- Protects the cable side of a robot's upper arm, and is removed for service.
- Datum: the elbow axis, on the cover's rim plane. X points along the arm, away from the shoulder; Y lies 90° clockwise from X, seen from outside.
- Seat outline: radius 57 round the datum and radius 55 round (−182.1, 12), joined by a straight edge on the +Y side and a slightly hollow one on the −Y side.
- M4 threads: (0, −52), (52, −2.1), (6.2, 51.6), (−69.9, 55.9), (−139, 59.7), (−231.6, 19.1), (−186.1, −37.8), (−90, −41.3).
- Moving cables near the datum need up to 12 mm above the rim.
- The cover on the arm's other side encloses a belt drive 18.2 mm high. The two sides should look alike.
- Gasketed, IP40, indoors. It carries no working load.
- 300 a year.

The cables need only 12 mm, but the two sides should match, so the belt drive's 18.2 mm sets the depth. With a 4 mm wall and a 24 mm rise, the inside is 20 mm high. That leaves 1.8 mm over such a drive, and 8 mm for the cables here.

It is an A356 sand casting over one core. Patterns are affordable at this volume, and the dome can blend from the seat's outline to a narrower flat crown without a join. The rim is milled for the gasket, and the shell is tumbled and painted.

Eight M4 screws follow the rim, 5 mm in from its edge. Each has an 8 mm notch, open to the side, with a 4 mm floor; behind it a boss thickens the wall. The crown also carries a small pip, 9 mm across.

CAD program (CadQuery, mm):

```python
"""Far arm cover. The origin is on the shoulder axis, so the brief's datum lies at X = 420; the rim is on Z = 0, and the crown toward -Z."""

import math
import cadquery as cq

ARM = 420
J3_AT = (ARM, 0)
DRAFT = 1.5
STOCK = 1.5
COVER_WALL = 4
RIM_INSET, NOTCH, NOTCH_FLOOR, NOTCH_RUN = 5, 8, 4, 12
CLEAR = 4.5
J3_BELT_CENTRES = 182.5
ARM_COVER_HIGH = 24
J3_MOTOR_Y = 12
J3_MOTOR_AT = (ARM - math.sqrt(J3_BELT_CENTRES ** 2 - J3_MOTOR_Y ** 2), J3_MOTOR_Y)
ARM_PAD = ((*J3_AT, 57), (*J3_MOTOR_AT, 55), (290, -645, -600))
ARM_CROWN = ((*J3_AT, 38), (*J3_MOTOR_AT, 39), (305, -328, -300))
ARM_SCREWS = ((420, -50), (470, -2), (426, 50), (350, 54), (281, 59), (189, 19), (234, -37), (330, -42))
ARM_PIP_AT, ARM_PIP_D, ARM_PIP_HIGH = (283, 6), 9, 0.8


def arcs(rounds, inset=0.0):
    """Each round of an outline, set in by inset, as x, y, radius and the angles at which the outline enters and leaves it."""
    normals = [math.atan2(b[1] - a[1], b[0] - a[0]) - math.acos((a[2] - b[2]) / math.dist(a[:2], b[:2]))
               for a, b in zip(rounds, (*rounds[1:], rounds[0]))]
    out = []
    for (x, y, r), a, b in zip(rounds, (normals[-1], *normals), normals):
        sweep = (b - a) % math.tau if r > 0 else -((a - b) % math.tau)
        out.append((x, y, r - inset, a, a + sweep))
    return out


def outline(rounds, inset=0.0, z=0.0):
    spots = [[cq.Vector(x + r * math.cos(t), y + r * math.sin(t), z) for t in (a, (a + b) / 2, b)]
             for x, y, r, a, b in arcs(rounds, inset)]
    edges = []
    for arc, after in zip(spots, (*spots[1:], spots[0])):
        edges += [cq.Edge.makeThreePointArc(*arc), cq.Edge.makeLine(arc[2], after[0])]
    return cq.Wire.assembleEdges(edges)


def drafted(length, draft=DRAFT):
    return abs(length) * math.tan(math.radians(draft))


def boss(x, y, d, z0, z1, draft=DRAFT):
    """A round boss along Z, d across at its end z1."""
    foot = d / 2 + drafted(z1 - z0, draft)
    low, high = (foot, d / 2) if z1 > z0 else (d / 2, foot)
    return cq.Workplane(obj=cq.Solid.makeCone(low, high, abs(z1 - z0), cq.Vector(x, y, min(z0, z1)), cq.Vector(0, 0, 1)))


def dome(foot, crown, z0, z1, wall=0.0):
    """A cover's bulge from its foot at z0 to its flat crown at z1; with wall, the room under it."""
    turns = [math.radians(12 + 14 * k) for k in range(6)]
    sections = []
    for turn in turns:
        run, rise = ((f(turn) - f(turns[0])) / (f(turns[-1]) - f(turns[0])) for f in (math.cos, math.sin))
        rounds = [tuple(a + (b - a) * run for a, b in zip(p, q)) for p, q in zip(foot, crown)]
        sections.append(outline(rounds, wall, z0 + rise * (z1 - z0 - wall)))
    return cq.Workplane(obj=cq.Solid.makeLoft(sections))


def along_rim(rounds, inset, near):
    """Cover screws along a rim, next to the places given: x, y and the way out in degrees."""
    rim = arcs(rounds, inset)
    holes = []
    for px, py in near:
        spots = []
        for (x, y, r, a, b), (x2, y2, r2, *_) in zip(rim, (*rim[1:], rim[0])):
            t = math.atan2((py - y) * r, (px - x) * r)
            if math.copysign(1, r) * (t - a) % math.tau <= abs(b - a):
                spots.append((x + r * math.cos(t), y + r * math.sin(t), t))
            # the straight run from this round to the next
            start = (x + r * math.cos(b), y + r * math.sin(b))
            end = (x2 + r2 * math.cos(b), y2 + r2 * math.sin(b))
            along = (py - start[1]) * math.cos(b) - (px - start[0]) * math.sin(b)
            along = min(max(along, 0), math.dist(start, end))
            spots.append((start[0] - along * math.sin(b), start[1] + along * math.cos(b), b))
        x, y, way = min(spots, key=lambda s: math.dist(s[:2], (px, py)))
        holes.append((round(x, 1), round(y, 1), round(math.degrees(way))))
    return holes


ARM_HOLES = along_rim(ARM_PAD, RIM_INSET, ARM_SCREWS)


def cover_room():
    """The room under a cover, with a boss behind each screw."""
    room = dome(ARM_PAD, ARM_CROWN, -STOCK, ARM_COVER_HIGH, COVER_WALL)
    for x, y, _ in ARM_HOLES:
        room = room.cut(boss(x, y, NOTCH + 5, 60, -2 * STOCK))
    return room


def make_arm_cover():
    """A cast shell with its rim faced, and a hole and an open notch for each screw."""
    shell = (
        dome(ARM_PAD, ARM_CROWN, -STOCK, ARM_COVER_HIGH)
        .union(boss(*ARM_PIP_AT, ARM_PIP_D, ARM_COVER_HIGH - 1, ARM_COVER_HIGH + ARM_PIP_HIGH, 20))
        .cut(cover_room())
        .cut(cq.Workplane(origin=(0, 0, -10)).box(1200, 1200, 10, centered=(True, True, False)))
    )
    notch = (
        cq.Workplane(origin=(0, 0, NOTCH_FLOOR))
        .center(NOTCH_RUN / 2, 0)
        .slot2D(NOTCH_RUN + NOTCH, NOTCH)
        .extrude(60 - NOTCH_FLOOR)
    )
    for x, y, way in ARM_HOLES:
        shell = shell.cut(notch.rotate((0, 0, 0), (0, 0, 1), way).translate((x, y, 0)))
    holes = (
        cq.Workplane(origin=(0, 0, -1))
        .pushPoints([(x, y) for x, y, _ in ARM_HOLES])
        .circle(CLEAR / 2)
        .extrude(NOTCH_FLOOR + 2)
    )
    return shell.cut(holes)


part = make_arm_cover()

result = part.mirror("XY")
```
